Close the back of a flat robot joint, hold the rotor's upper bearing and cool the drive board. Heights are from the housing's front face; the output stands 1.5 mm out of it. The housing, 125 mm across with a 103 mm bore, ends at 36.5 mm with eight M4 threads on 117 mm; six M4 bracket screws on 114 mm pass through. The rotor's disc spins up to 34.5 mm, with a 22 mm cup down to 29 mm. In it sits a 13 x 5 mm bearing from 30 mm, with 0.6 mm above for a wave washer. An 8 mm magnet holder turns up to 39.7 mm, read from the board. The board, 77 mm across at 41.8 mm, is hot over one half, 26 to 56 mm in diameter. On the hot side a 32 mm wide bridge, 29 to 58 mm from the axis and from 35 mm up, lifts a plug to the board; the plug's leads run in over it, up to 39.3 mm. Four M2 screws on 69 mm hold the board on 3 mm spacers, 34 and 137 degrees to either side of the bridge's middle. A 95 mm ring with an 81.9 mm spigot, 1.5 mm deep, mounts by four M3 on 88 mm. 500 a year.

The bearing position ties this plate to the housing, so pilot and bearing seat are turned in one chucking from 6061. A 20 mm hub reaches down into the rotor's cup with 1 mm all round and puts all but 0.5 mm of the bearing inside the rotor's height instead of above it. The rest of the underside stays 0.5 mm above the disc.

On top, an 82 mm recess takes the ring's spigot and is milled to a floor 3.8 mm thick. A half-round pedestal stays under the hot half of the board, 1.2 mm below it, for a 1.5 mm soft pad. The magnet turns in a centre hole of 9 mm that widens to 12 mm at the top.

Eight notches, 3 mm deep, sink low-head M4 screws below the surface; 1.5 mm of plate is left under each head. A pocket from below clears the bridge and opens upward for the plug. The plate is tumbled and clear anodised.

The model, in CadQuery:

```python
"""Back plate."""

import math
import cadquery as cq


def polar(r, angle):
    return r * math.cos(math.radians(angle)), r * math.sin(math.radians(angle))


def spaced(count, first=0):
    return [first + k * 360 / count for k in range(count)]


def circle_of(r, angles):
    return [polar(r, a) for a in angles]


PILOT = 0.015  # a side, off each spigot (H7 on h7)
CLEAR = {2: 2.4, 3: 3.4, 4: 4.5}
PEDESTAL_HUB_R = 13
POCKET_CORNER = 3.5
FLAT_POSTS = circle_of(34.5, (47, 133, 236, 304))
FLAT_R = 62.5
FLAT_TOP = 36.5
BACK_TOP = 41
BEVEL = 1.5
BACK_CIRCLE, BACK_ANGLES, BACK_NOTCH_W, BACK_SEAT = 58.5, spaced(8, 22.5), 8, 38
BACK_MOUNTS = circle_of(57, spaced(6))
CAP_CIRCLE = 44
CAP_ANGLES = spaced(4, 45)
FLAT_BORE_R = 51.5
SMALL_R = 6.5
SMALL_H = 5
SMALL_UPPER_Z = 30
SMALL_SPRING_GAP = 0.6
BACK_FOOT = 35
BACK_FLOOR = 38.8
CAP_BORE_R = 41
FLAT_PEDESTAL = 40.6
FLAT_PEDESTAL_R = 28
CHANNEL_END = 58.5
CHANNEL_CORNER = 3.5
BRIDGE_W = 32
BRIDGE_START = 29
BRIDGE_PLAY = 0.5
GROOVE_TOP = 39.5
BACK_PLATE = [
    (4.5, SMALL_UPPER_Z + SMALL_H + SMALL_SPRING_GAP), (SMALL_R, SMALL_UPPER_Z + SMALL_H + SMALL_SPRING_GAP), (SMALL_R, SMALL_UPPER_Z, 0.4),
    (10, SMALL_UPPER_Z, 0.4), (10, BACK_FOOT), (FLAT_BORE_R - PILOT, BACK_FOOT, 0.4), (FLAT_BORE_R - PILOT, FLAT_TOP), (FLAT_R, FLAT_TOP, 0.3),
    (FLAT_R, BACK_TOP, BEVEL), (CAP_BORE_R + BACK_TOP - FLAT_PEDESTAL, BACK_TOP), (CAP_BORE_R, FLAT_PEDESTAL), (6, FLAT_PEDESTAL, 0.3), (6, BACK_FLOOR), (4.5, BACK_FLOOR)]
BACK_SCREWS = circle_of(BACK_CIRCLE, BACK_ANGLES)
CAP_SCREWS = circle_of(CAP_CIRCLE, CAP_ANGLES)
# Like holes that start on the face at height z and run down: places, z, diameter, depth
BACK_HOLES = [
    (BACK_SCREWS, BACK_SEAT, CLEAR[4], BACK_SEAT - FLAT_TOP),
    (BACK_MOUNTS, BACK_TOP, 4.3, BACK_TOP - FLAT_TOP),
    (CAP_SCREWS, BACK_TOP, 3, BACK_TOP - BACK_FOOT),  # tapped
    (FLAT_POSTS, BACK_FLOOR, 2, BACK_FLOOR - BACK_FOOT)]  # tapped


def corners(outline):
    """The outline's points, with each chamfer laid in."""
    points = []
    for k, (r, z, *chamfer_size) in enumerate(outline):
        if not chamfer_size:
            points.append((r, z))
            continue
        for r1, z1, *_ in (outline[k - 1], outline[(k + 1) % len(outline)]):
            share = chamfer_size[0] / math.hypot(r1 - r, z1 - z)
            points.append((r + (r1 - r) * share, z + (z1 - z) * share))
    return points


def notches(r, angles, width, z, height, length=12):
    """Round-ended slots that run outward from radius r."""
    return (
        cq.Workplane("XY", origin=(0, 0, z))
        .polarArray(r + length / 2, angles[0], 360, len(angles))
        .slot2D(length + width, width)
        .extrude(height)
    )


def bridge_room(z, height):
    """A slot on the side where the flat motor's leads run."""
    start = BRIDGE_START - BRIDGE_PLAY
    return (
        cq.Workplane("XY", origin=(0, -(start + CHANNEL_END) / 2, z))
        .rect(BRIDGE_W + 2 * BRIDGE_PLAY, CHANNEL_END - start)
        .extrude(height)
        .edges("|Z").fillet(CHANNEL_CORNER)
    )


def board_pocket(r, pedestal_r, z, height):
    """Room under a drive board; the hub and the heat pedestal under the transistors stay."""
    pedestal = (
        cq.Workplane("XY", origin=(0, 0, z))
        .moveTo(-pedestal_r, 0)
        .threePointArc((0, -pedestal_r), (pedestal_r, 0))
        .lineTo(PEDESTAL_HUB_R, 0)
        .threePointArc((0, PEDESTAL_HUB_R), (-PEDESTAL_HUB_R, 0))
        .close()
        .extrude(height)
        .edges("|Z").fillet(POCKET_CORNER)
    )
    return cq.Workplane("XY", origin=(0, 0, z)).circle(r).extrude(height).cut(pedestal)


result = (
    cq.Workplane("XZ")
    .polyline(corners(BACK_PLATE)).close()
    .revolve(360, (0, 0, 0), (0, 1, 0))
    .cut(board_pocket(CAP_BORE_R, FLAT_PEDESTAL_R, BACK_FLOOR, BACK_TOP - BACK_FLOOR))
    .cut(notches(BACK_CIRCLE, BACK_ANGLES, BACK_NOTCH_W, BACK_SEAT, BACK_TOP - BACK_SEAT))
    .cut(bridge_room(BACK_FOOT, GROOVE_TOP - BACK_FOOT))
)
for at, z, d, depth in BACK_HOLES:
    result = result.cut(
        cq.Workplane("XY", origin=(0, 0, z)).pushPoints(at).circle(d / 2).extrude(-depth)
    )
```
